- Leads compressed helium from the side of an oil separator up into the middle of its filter.
- Datum: the vessel's vertical axis, at the height of the inlet.
- Inlet: a steel boss with a level socket, 10.1 mm bore and 10 mm deep. Its mouth faces the axis from 49 mm away.
- Filter floor: a 2 mm steel disc with a 10.2 mm hole on the axis, its underside 44 mm above the datum. The pipe also holds this disc in place.
- The gas must come out above the disc, inside a tube of 26.4 mm bore.
- Flow: 0.53 l/s at 21 bar, with oil mist. Pressure is nearly equal inside and out.
- The vessel is welded shut afterwards. 300 a year.

This pipe has to be joined to a steel disc as well as carry gas, so I make it of mild steel, which can be welded to the disc and brazed into the boss. Copper would rule out the weld.

A 10 × 1 tube fits both holes. Its 8 mm bore passes the gas at about 11 m/s (0.53 l/s through 50 mm²).

One 90° bend of 25 mm radius joins the two directions. It leaves 24 mm of straight tube before the socket's mouth, so the pipe can be slid in level, and 19 mm below the disc, so the disc sits on a round, straight length. The top ends 12 mm above the disc, which keeps the outlet clear of the weld.

Bending one tube avoids an elbow and two more joints inside a vessel that can't be opened again.

The part in OpenSCAD (millimetres):

```openscad
// Separator riser. The origin is the middle of its inlet end, on the floor of the boss's socket; z points up, and the vessel's axis stands at x = -59.

$fn = 96;
eps = 0.01;

HIGH_TUBE = [10, 1, 25, 10];  // outside diameter, wall, bend radius, socket depth
BOSS_IN = 6;
VESSEL_D = 110;
LOW_Z = 137;
ELEMENT_Z = 183;

d = HIGH_TUBE[0];
wall = HIGH_TUBE[1];
radius = HIGH_TUBE[2];
run = VESSEL_D / 2 + HIGH_TUBE[3] - BOSS_IN;  // from the socket's floor to the vessel's axis
rise = ELEMENT_Z + 12 - LOW_Z;
bend_steps = 48;

// A round bar along the route, longer by extra at both ends.
module bar(r, extra = 0) {
    section = [for (j = [0 : $fn - 1]) r * [cos(j * 360 / $fn), sin(j * 360 / $fn)]];
    rings = concat(
        [[for (p = section) [extra, p[1], -p[0]]]],
        [for (i = [0 : bend_steps])
            let (a = 90 * i / bend_steps)
            [for (p = section) [
                radius - run - (radius + p[0]) * sin(a),
                p[1],
                radius - (radius + p[0]) * cos(a)
            ]]],
        [[for (p = section) [-run - p[0], p[1], rise + extra]]]
    );
    last = len(rings) - 1;

    polyhedron(
        points = [for (ring = rings) each ring],
        faces = concat(
            [[for (j = [$fn - 1 : -1 : 0]) j]],
            [for (i = [0 : last - 1], j = [0 : $fn - 1])
                let (k = (j + 1) % $fn)
                [i * $fn + j, i * $fn + k, (i + 1) * $fn + k, (i + 1) * $fn + j]],
            [[for (j = [0 : $fn - 1]) last * $fn + j]]
        ),
        convexity = 4
    );
}

difference() {
    bar(d / 2);
    bar(d / 2 - wall, eps);
}
```
